The removable roof of a survey drone's electronics bay, 1,000 a year. Positions are x from the centre line and y aft from the middle, in mm.

- Sits on the body's rim, 128 wide, from y -121.5 to y 138.
- Six posts level with the rim take 2.9 thread-forming screws: (±44, -82), (±54, -12), (±50, 102).
- A fan moves up to 11 m³/h, which must leave through this part. Rain that enters through any opening is caught only within x ±29, y -115 to 33, by a gutter glued underneath.
- Carries two upward cameras with 10 barrels and a 0.7 flat at (±42, 72), a 21 x 9 ranger at (0, 112), 12 mm lamps at (0, 12) and (0, 44), and an 8 mm button at (0, 86).
- Loads are wind, handling and a thumb on the button. It works outdoors in sun and showers.

Nothing heavy rests on this cover, so a 2 mm PC-ABS moulding is strong enough. Plain PC-ABS grows brittle in the sun, so this is a UV-stabilised grade. It rises 8.5 mm from rim to crown in sloping steps, which stiffen it, shed water and let it leave a plain two-part mould.

The air leaves through 28 slots of 3 x 11 mm and two openings of 26 x 6 mm near the nose. Together they give about 1,200 mm², so 11 m³/h passes at only 2.5 m/s. All of them lie within the gutter's outline.

The screw heads sit in 6.2 mm wells and bear 2 mm above the rim, so short screws reach the posts. The wells lie outside the gutter and have no drain, so rain stands over the screw holes, above the electronics: each head is set on a dab of neutral silicone sealant, which is renewed whenever the cover has been off. The cameras have round seats that stand 0.5 mm above the crown, with a flat in each bore to set the roll. Lamps, ranger and button drop into plain openings from above. All but the front lamp lie outside the gutter, so these fittings and the cameras are glued in all round to keep the rain out. The crown also has shallow recesses, grooves and four blind holes.

CAD program (build123d, mm):

```python
"""Top cover, in UV-stabilised PC-ABS; its foot lies on the rim, at z = 405."""

import math
from build123d import *

UP = Vector(0, 0, 1)
DOWN = Vector(0, 0, -1)
AFT = Vector(0, 1, 0)
FORE = Vector(0, -1, 0)
LEFT = Vector(1, 0, 0)
SIDES = (-1, 1)
DRAFT = 0.5
SHELL = 2  # wall of covers
CLEAR = 3.2
HEAD_ROOM = 6.2
CORNER_R = 6
ROOF_Z = 405
EYE_Z = 385
EYE_X = 50.5
EYE_Y = -114
TRAY_PLAN = [(32.3, -121.5), (64, -82.5), (64, 108), (43, 138)]
SIDE_EYE_Z = 395
SIDE_EYE_X = 64.4
SIDE_EYES = (-44, 78)
TAIL_EYE_X = 50
TAIL_EYE_Y = 137
COVER_SCREWS = [(s * x, y) for x, y in ((44, -82), (54, -12), (50, 102)) for s in SIDES]
COVER_TOP, COVER_BROW = 413.5, 410.5
BROW_PLAN = [(29, -100), (58, -66), (58, 107), (40, 133)]
CROWN_PLAN = [(24, -72), (46, -46), (46, 104), (33, 123)]
INTAKE_X, INTAKE_Y, INTAKE = 16, -110, (26, 6)
VENT_ROWS, VENT_PITCH, VENT = ((-86, 7), (-62, 7), (-44, 7), (-26, 7)), 7.5, (3, 11)
PORT_X, PORT_Y, PORT = 38, -36, (11, 24)
TOP_EYES, TOP_RANGER_Y, TOP_LAMPS, POWER_BUTTON_Y, TOP_SEAT_Z = (42, 72), 112, (12, 44), 86, COVER_TOP + 0.5
TOP_GROOVES, TOP_GROOVE, TOP_HOLES, TOP_HOLE = ((-70, 0), (24, 64)), (0.8, 0.3), [(s * 29, y) for y in (-62, 45) for s in SIDES], (3, 1.2)
TOP_PADS, TOP_PAD = (24, 116), (20, 8)
BELLY_Z = 243
BELLY_EYES = (40, 50)
EYE_D = 10
EYE_BEZEL = 13
BARREL_FLAT = 0.7
RANGER = (21, 9)
LAMP_D = 12
BUTTON_D = 8


def mirrored(half):
    """A whole outline from its +x half."""
    return [*half, *((-x, y) for x, y in reversed(half))]


def inset(points, by):
    """A convex anticlockwise outline with every side moved inward."""
    corners = []
    for a, b, c in zip([points[-1], *points], points, [*points[1:], points[0]]):
        m, n = (UP.cross(Vector(q) - Vector(p)).normalized() for p, q in ((a, b), (b, c)))
        corner = Vector(b) + (m + n) * (by / (1 + m.dot(n)))
        corners.append((corner.X, corner.Y))
    return corners


def outline(points, radius=0, plane=Plane.XY):
    """A polygon with rounded corners, as a face on a plane."""
    with BuildSketch(plane) as sketch:
        Polygon(*points, align=None)
        if radius:
            fillet(sketch.vertices(), radius)
    face = sketch.sketch.face()
    return face if face.normal_at().dot(plane.z_dir) > 0 else -face


def level(z):
    return Plane.XY.offset(z)


def facing(at, way, across=None):
    """The plane at a point that faces along way."""
    return Plane(Vector(at), x_dir=across, z_dir=way) if across is not None else Plane(Vector(at), z_dir=way)


def stack(*sections):
    """A solid with straight sides from section to section."""
    return Solid.make_loft([s.outer_wire() for s in sections], ruled=True)


def rod(at, way, d, length, draft=0):
    """A round body of diameter d at its start, which narrows along way by its draft."""
    if not draft:
        return Solid.make_cylinder(d / 2, length, facing(at, way))
    return Solid.make_cone(d / 2, d / 2 - length * math.tan(math.radians(draft)), length, facing(at, way))


def boss(spots, way, d, length, draft=DRAFT):
    add([rod(at, way, d, length, draft) for at in spots])


def bore(spots, way, d, depth, draft=0):
    add([rod(at, way, d, depth, draft) for at in spots], mode=Mode.SUBTRACT)


def keyed_bore(planes, d, depth, draft=0):
    """Seats for cameras that look along their planes; the flat lies toward each plane's own x, which is aft for this cover."""
    with BuildSketch() as seat:
        Circle(d / 2)
        with Locations((d / 2 - BARREL_FLAT, 0)):
            Rectangle(d, d, align=(Align.MIN, Align.CENTER), mode=Mode.SUBTRACT)
    for plane in planes:
        extrude(plane * seat.sketch, -depth, taper=draft, mode=Mode.SUBTRACT)


def at_height(spots, z):
    return [(x, y, z) for x, y in spots]


EYES = [*(facing((s * EYE_X, EYE_Y, EYE_Z), FORE, UP) for s in SIDES), *(facing((s * SIDE_EYE_X, y, SIDE_EYE_Z), LEFT * s, UP) for s in SIDES for y in SIDE_EYES),
        *(facing((s * TAIL_EYE_X, TAIL_EYE_Y, SIDE_EYE_Z), AFT, UP) for s in SIDES), *(facing((s * TOP_EYES[0], TOP_EYES[1], TOP_SEAT_Z), UP, AFT) for s in SIDES),
        *(facing((s * BELLY_EYES[0], BELLY_EYES[1], BELLY_Z), DOWN, AFT) for s in SIDES)]


def cover_body(wall):
    """The top cover's outside, or with wall its inside."""
    levels = [(TRAY_PLAN, ROOF_Z - bool(wall), wall), (TRAY_PLAN, ROOF_Z + 2.5 - 0.6 * wall, 0.5 + 1.1 * wall), (BROW_PLAN, COVER_BROW - wall, 0.3 * wall), (CROWN_PLAN, COVER_TOP - wall, 0.2 * wall)]
    return stack(*(outline(inset(mirrored(plan), by), CORNER_R - wall / 2, level(z)) for plan, z, by in levels))


def cover_wells():
    return [rod(at, UP, HEAD_ROOM, 14, -1) for at in at_height(COVER_SCREWS, ROOF_Z + SHELL)]


eyes = [(s * TOP_EYES[0], TOP_EYES[1], TOP_SEAT_Z) for s in SIDES]
with BuildPart() as wells:
    boss(at_height(COVER_SCREWS, ROOF_Z), UP, HEAD_ROOM + 3, 14, -1)
    add(cover_body(SHELL / 2), mode=Mode.INTERSECT)
with BuildPart() as cover:
    add(cover_body(0))
    boss(eyes, DOWN, EYE_BEZEL + 3, 2.5, -25)
    add(cover_body(SHELL), mode=Mode.SUBTRACT)
    add(wells.part)
    add(cover_wells(), mode=Mode.SUBTRACT)
    bore(at_height(COVER_SCREWS, ROOF_Z), UP, CLEAR, SHELL + 1)  # rain stands in the wells, so each head is set on sealant
    with BuildSketch(level(ROOF_Z)):
        with Locations([(s * INTAKE_X, INTAKE_Y) for s in SIDES]):
            RectangleRounded(*INTAKE, 1)
        for y, count in VENT_ROWS:
            with Locations((0, y)), GridLocations(VENT_PITCH, 0, count, 1):
                RectangleRounded(*VENT, 1)
        with Locations((0, TOP_RANGER_Y)):
            SlotOverall(RANGER[0] + 0.2, RANGER[1] + 0.2)
    extrude(amount=COVER_TOP - ROOF_Z, mode=Mode.SUBTRACT)
    with BuildSketch(level(COVER_TOP)):
        with Locations([(s * PORT_X, PORT_Y) for s in SIDES]):
            RectangleRounded(*PORT, 3)
    extrude(amount=-0.6, mode=Mode.SUBTRACT)
    with BuildSketch(level(COVER_TOP)):  # the pads beside the ranger, and the grooves in line with the vents
        with Locations([(s * TOP_PADS[0], TOP_PADS[1]) for s in SIDES]):
            RectangleRounded(*TOP_PAD, 2)
        for start, end in TOP_GROOVES:
            with Locations((0, (start + end) / 2)), GridLocations(VENT_PITCH, 0, VENT_ROWS[0][1], 1):
                Rectangle(TOP_GROOVE[0], end - start)
        with Locations([(0, y) for y in TOP_LAMPS]):
            Circle(LAMP_D / 2 + 3.5, mode=Mode.SUBTRACT)
    extrude(amount=-TOP_GROOVE[1], mode=Mode.SUBTRACT)
    bore(at_height(TOP_HOLES, COVER_TOP), DOWN, *TOP_HOLE)
    keyed_bore(EYES[8:10], EYE_D + 0.1, 6)  # cameras and fittings are glued in all round
    bore([(0, y, COVER_TOP) for y in TOP_LAMPS], DOWN, LAMP_D + 0.1, 3)
    bore([(0, POWER_BUTTON_Y, COVER_TOP)], DOWN, BUTTON_D + 0.1, 3)

result = cover.part
```
